Connectors lie in a channel in a press fixture and need a stop at each end. The channel is 6.4 mm wide and 2.5 deep. From its middle, M3 threads lie in the floor at 9, 17, 25 and 33 on both sides.

The two stops must close on any connector from 9.7 to 57 long, placed about the middle. They take only the push of a hand. The press bar comes down over them to 8.5 above the channel's floor at its lowest setting and must not touch anything; an M3 cap head is 5.5 across and 3 high. The fixture ends 41.5 from the middle, and there is free space for 8 beyond it.

Operators change the setting with a hexagon key, several times a day. We need 1,000 a year.

The stop is a small block that slides in the channel: 6.2 wide, so it has 0.2 of play and can't turn. A slot 3.2 wide lets it move 8 on its screw. The holes are also 8 apart, so one range begins where the last one ends, and every length can be set.

Its 17 of length follows from the longest connector. At the outer hole, with the slot at its end, the inner face stands 33 + 4 - 8.5 = 28.5 from the middle, which is half of 57. The other end then overhangs the fixture by 4, within the free space.

Height is limited by the press bar. The block is 5 high and the screw's head adds 3, so 0.5 is left under the bar at its lowest. Half of the block stands above the channel.

I mill it from stainless 304, with both sides cut from one zero, since they fit the channel.

The model, in OpenSCAD:

```openscad
// End stop.

$fn = 96;

STRIP_T = 2.5;
CHANNEL_DEPTH = 2.5;
END_STOP_L = 17;
END_STOP_W = 6.2;
END_STOP_H = CHANNEL_DEPTH + STRIP_T;
END_STOP_SLOT = 3.2;
END_STOP_TRAVEL = 8;

module slot(travel, width) {
    hull()
        for (x = [-travel / 2, travel / 2])
            translate([x, 0])
                circle(d = width);
}

linear_extrude(height = END_STOP_H)
    difference() {
        square([END_STOP_L, END_STOP_W], center = true);
        slot(END_STOP_TRAVEL, END_STOP_SLOT);
    }
```
